The open front of a drone's camera housing needs a cover that keeps grass and fingers off the camera's body but not out of its view.

Positions are from the lens axis, seen from the front.
- Housing: flat front face, 29.6 mm wide, from 12 mm above to 20 mm below the axis. It turns between two cheeks 30 mm apart, which the cover must not rub.
- Lens barrel: 14 mm across. It ends 4.5 mm in front of the housing's face, and the cover may not stand ahead of it.
- Fixing points: two 2.2 mm tapping screws, 6.5 mm long, at 5 mm left and right and 14 mm below. They need 5 mm in the housing.
- Outdoor use, no load beyond handling; 4,000 a year.

Screw length settles the thickness: 6.5 mm less the 5 mm in the housing leaves 1.5 mm. The lens then stands 3 mm proud of the cover, so the cover's edge stays out of the picture.

A flat piece with three holes needs no mould. I rout it from phenolic laminate sheet, which is light and stiff enough at 1.5 mm. The holes are drilled on the same machine.

It is 29 mm wide, 0.5 mm short of each cheek, so a slightly shifted cover still doesn't rub. Its height is the housing's, 32 mm, with 2 mm corners. The lens hole is 15 mm, which leaves 0.5 mm round the barrel. The screw holes are 2.4 mm, and about 6 mm of sheet remains between them and the lens hole.

The model, in FreeCAD:

```python
"""Camera bezel."""

import FreeCAD as App
import Part
from FreeCAD import Vector

BEZEL_T = 1.5
M2_CLEAR = 2.4
LENS_D = 14
CRADLE_W = 29.6
CRADLE_UP = 12
CRADLE_DOWN = 20
BEZEL_SCREWS = [(-5, -14), (5, -14)]

width = CRADLE_W - 0.6
bezel = Part.makeBox(width, CRADLE_UP + CRADLE_DOWN, BEZEL_T, Vector(-width / 2, -CRADLE_DOWN, 0))
corners = [e for e in bezel.Edges if e.BoundBox.ZLength > BEZEL_T / 2]
bezel = bezel.makeFillet(2, corners)

holes = [Part.makeCylinder(LENS_D / 2 + 0.5, BEZEL_T + 2, Vector(0, 0, -1))]
for x, y in BEZEL_SCREWS:
    holes.append(Part.makeCylinder(M2_CLEAR / 2, BEZEL_T + 2, Vector(x, y, -1)))
bezel = bezel.cut(holes)

result = bezel
Part.show(result)
```
